You are designing the body that holds a small milling spindle. The datum is the outer face of the lower cap, with heights upward; over both caps the head is 48 mm tall.

Two ball bearings, 28 mm outside and 8 mm wide, sit at 1.5 to 9.5 and 38 to 46. DIN 472 circlips, 28 x 1.2, hold the lower bearing from above at 9.5 and back up a spring under the upper one, with the circlip's top at 35.6. The spring pushes with 40 N, and the upper ring must slide.

Each cap is 5 mm thick, with a centring recess 33 mm across and 3.5 mm deep, and four M4 x 10 screws on a 37 mm square.

Modules 50 mm wide join at front and back by slot clamps with a 5.8 mm neck and 10 mm heads, 5 mm deep. M4 slot hardware is used on both sides.

The cutter sees 10 N sideways, 44 mm below the datum; the front module, 50 N. Chips and dust. 500 a year.

The two bearings must be in line, so both share one bore, 28.01 mm, finished in a single pass. The outer rings slide in, which lets the spring work.

The outside is a 50 mm square with a T-slot on every side and a port at each corner for the cap screws. It is constant along the length, so I extrude it in 6063-T6 with a tube inside, 36 mm across. That leaves 4 mm of wall round the bore between the caps. The slots' side walls run straight in to the tube, with 1 mm radii in the corners. Separate inner walls behind the slots, 2.2 mm thick, would leave eight clefts beside the tube that narrow from 0.9 mm to nothing, and an extrusion die can't hold such an edge.

The body is 38 mm long between the caps. The tube stands out 3.3 mm at each end, milled down to 32.8 mm. It supports nearly the full width of each bearing and centres the caps.

Two grooves, 29.4 mm across and 1.3 mm wide, take the circlips. The force at the lower bearing is 10 x (49.5 + 36.5) / 36.5 = 24 N, so stiffness and alignment decide here, not strength. All four ports are tapped M4 at both ends.

The part in build123d (millimetres):

```python
"""Headstock. Its tube stands out at both ends to carry the bearings, the lower of which protrudes by 0.2, and centres the caps.
z = 0 is the body's lower end, 5 above the outer face of the lower cap."""

from build123d import *

MODULE = 50
HALF = MODULE / 2
WALL = 2.2
SLOT_W, LIP = 6, 2
TEE_W, SLOT_D = 10.5, 5.5
PORT = 18.5  # screw ports, from the middle of a module
PORT_BOSS, PORT_TAP = 8, 10.5
M4_CORE = 3.3
LEAD_IN = 0.3
HEAD_L = 48
HEAD_CAP_T = 5
HEAD_LIP = 1.5
HEAD_TUBE = 36
HEAD_SPIGOT_D, HEAD_SPIGOT_H = 33, 3.3
HEAD_BODY_L = HEAD_L - 2 * HEAD_CAP_T
BEARING_D = 28
BEARING_W = 8
BEARING_FLOAT = 0.5  # between the upper bearing and its cap
BEARINGS_AT = (HEAD_LIP, HEAD_L - HEAD_LIP - BEARING_FLOAT - BEARING_W)
WAVE_H = 1.4
WAVE_SHIM_T = 1
BORE_CLIP_GROOVE, BORE_CLIP_SLOT, BORE_CLIP_T = 29.4, 1.3, 1.2  # DIN 472
BORE_CLIPS_AT = (HEAD_LIP + BEARING_W, BEARINGS_AT[1] - WAVE_H - WAVE_SHIM_T - BORE_CLIP_T)
UP = (Align.CENTER, Align.CENTER, Align.MIN)
DOWN = (Align.CENTER, Align.CENTER, Align.MAX)
CUT = Mode.SUBTRACT


def tee_slot(less=0.0):
    """A T-slot with its mouth at x = 0, cut toward -x."""
    half = [(1, SLOT_W / 2 - less), (-LIP - less, SLOT_W / 2 - less), (-LIP - less, TEE_W / 2 - less), (-SLOT_D + less, TEE_W / 2 - less)]
    with BuildSketch() as slot:
        Polygon(*half, *[(x, -y) for x, y in half[::-1]], align=None)
    return slot.sketch


def module_section(bore=0.0):
    """The square profile with four slots and four screw ports; with a bore it carries a bearing tube."""
    with BuildSketch() as void:
        Rectangle(MODULE - 2 * WALL, MODULE - 2 * WALL)
        with PolarLocations(HALF, 4):
            Rectangle(MODULE - bore if bore else 2 * (SLOT_D + WALL), TEE_W + 2 * WALL, mode=CUT)  # the slots' side walls run in to a bearing tube
        with GridLocations(MODULE, MODULE, 2, 2):
            RectangleRounded(2 * (HALF - PORT) + PORT_BOSS, 2 * (HALF - PORT) + PORT_BOSS, PORT_BOSS / 2, mode=CUT)
        if bore:
            Circle(HEAD_TUBE / 2, mode=CUT)
        fillet([v for v in void.vertices() if max(abs(v.X), abs(v.Y)) > HALF - WALL - 0.01 or Vector(v).length < HEAD_TUBE / 2 + 0.01], 1)
    with BuildSketch() as section:
        RectangleRounded(MODULE, MODULE, 1)
        add(void.sketch, mode=CUT)
        with PolarLocations(HALF, 4):
            add(tee_slot(), mode=CUT)
        with GridLocations(2 * PORT, 2 * PORT, 2, 2):
            Circle(M4_CORE / 2, mode=CUT)
        if bore:
            Circle(bore / 2, mode=CUT)
    return section.sketch


def round_section(points):
    """Half of a turned piece, as (diameter, z)."""
    with BuildSketch(Plane.XZ) as section:
        Polygon(*[(d / 2, z) for d, z in points], align=None)
    return section.sketch


def ring_section(bore, outside, low, high, edge=LEAD_IN, mouth=LEAD_IN):
    """A turned ring with its edges and mouths chamfered."""
    outer = [(outside - 2 * edge, low), (outside, low + edge), (outside, high - edge), (outside - 2 * edge, high)] if edge else [(outside, low), (outside, high)]
    inner = [(bore + 2 * mouth, high), (bore, high - mouth), (bore, low + mouth), (bore + 2 * mouth, low)] if mouth else [(bore, high), (bore, low)]
    return round_section(outer + inner)


HEAD_SEAT = BEARING_D + 0.01  # H7: the outer rings slide in
HEAD_GROOVES = (BORE_CLIPS_AT[0] + BORE_CLIP_T - BORE_CLIP_SLOT - HEAD_CAP_T, BORE_CLIPS_AT[1] - HEAD_CAP_T)  # each circlip bears on the wall toward the middle
HEAD_SPIGOT = HEAD_SPIGOT_D - 0.2

with BuildPart() as body:
    extrude(module_section(HEAD_SEAT), amount=HEAD_BODY_L)
    revolve(ring_section(HEAD_SEAT, HEAD_SPIGOT, -HEAD_SPIGOT_H, HEAD_BODY_L + HEAD_SPIGOT_H), Axis.Z)
    with Locations(*[(0, 0, z) for z in HEAD_GROOVES]):
        Cylinder(BORE_CLIP_GROOVE / 2, BORE_CLIP_SLOT, align=UP, mode=CUT)
    with Locations(Location((0, 0, HEAD_BODY_L)), Rot(180, 0, 0)):
        with GridLocations(2 * PORT, 2 * PORT, 2, 2):
            Cylinder(2, PORT_TAP, align=DOWN, mode=CUT)  # M4

result = body.part
```
